A carriage climbs a square steel column. A proximity switch near the top must catch it if it overruns. Design the piece that holds the switch.

- Datum: the midpoint between two M8 tapped holes in the column's flat rear face, 40 mm apart on a level line.
- The switch stands upright, its axis 76 mm out from the face. Its sensing end looks down and lies 4 mm below the datum.
- The switch has an M30 x 1.5 barrel, 62 mm long and threaded throughout, and two nuts 5 mm thick and 36 mm across flats. It weighs 130 g. Its height must be adjustable.
- The carriage's bar rises to 11 mm below the datum, between 48 and 128 mm out from the face.
- A cable gland, 24 mm across, sits on the face 55 mm to one side and 24 mm above the datum.
- Indoor steel works, with vibration. 20 a year.

The switch must hang over the carriage's bar while its support stays out of the bar's way. An angle does this: one leg lies flat on the column, the other reaches out above the bar. I cut it from 4 mm S235 sheet, bend it once with a 5 mm inside radius, and paint it. At 20 a year that needs no tooling.

The switch weighs little, so the 4 mm is there for stiffness against vibration and knocks. The upright leg is 70 mm wide, which leaves 20 mm to the gland's axis and about 8 mm to its edge. With its screw heads it stands only 12 mm off the column, well inside the bar's nearest edge at 48 mm.

The level leg's top lies 49 mm above the datum, near the upper end of the barrel, so both nuts find thread and set the height. A 30.5 mm hole takes the barrel. The leg tapers to 48 mm at its end, still wider than the nut's corners. The screw holes are 9 mm, for M8.

The model, in FreeCAD:

```python
"""Overtravel bracket.

Origin on the column's face, 40 mm above the datum, where the bend begins. As mounted, x points up and z out from the column.
"""

import FreeCAD as App
import Part
from FreeCAD import Vector

CLEARANCE = {3: 3.4, 4: 4.5, 5: 5.5, 6: 6.6, 8: 9, 10: 11, 12: 13.5, 16: 17.5}
COLUMN = 200
FACE = COLUMN / 2
OVERTRAVEL_X = -176
OVERTRAVEL_D = 30
BRACKET_T, BRACKET_R = 4, 5
BRACKET_SCREWS = [(-40, -20), (-40, 20)]  # from the bend

bend_z = BRACKET_T + BRACKET_R
reach = -OVERTRAVEL_X - FACE - BRACKET_T - BRACKET_R


def plate(points, direction):
    """A flat plate through the points, closed and extruded."""
    return Part.Face(Part.makePolygon(points + points[:1])).extrude(direction)


base = Part.makeBox(55, 70, BRACKET_T, Vector(-55, -35, 0))

section = Part.Face(Part.makePolygon([
    Vector(0, -35, 0), Vector(0, 35, 0), Vector(0, 35, BRACKET_T),
    Vector(0, -35, BRACKET_T), Vector(0, -35, 0)]))
bend = section.revolve(Vector(0, 0, bend_z), Vector(0, -1, 0), 90)

corners = [(0, -35), (25, -35), (reach + 24, -24), (reach + 24, 24), (25, 35), (0, 35)]
flange = plate([Vector(BRACKET_R, y, bend_z + x) for x, y in corners], Vector(BRACKET_T, 0, 0))

bracket = base.multiFuse([bend, flange]).removeSplitter()

# Round the free corners of the base and the flange
top = bend_z + reach + 24
edges = [e for e in bracket.Edges
         if abs(e.Length - BRACKET_T) < 1e-4
         and (abs(e.CenterOfMass.x + 55) < 1e-4 or abs(e.CenterOfMass.z - top) < 1e-4)]
bracket = bracket.makeFillet(6, edges)

holes = [Part.makeCylinder(CLEARANCE[8] / 2, BRACKET_T + 2, Vector(x, y, -1))
         for x, y in BRACKET_SCREWS]
holes.append(Part.makeCylinder((OVERTRAVEL_D + 0.5) / 2, BRACKET_T + 2,
                               Vector(BRACKET_R - 1, 0, bend_z + reach), Vector(1, 0, 0)))

result = bracket.cut(holes)
Part.show(result)
```
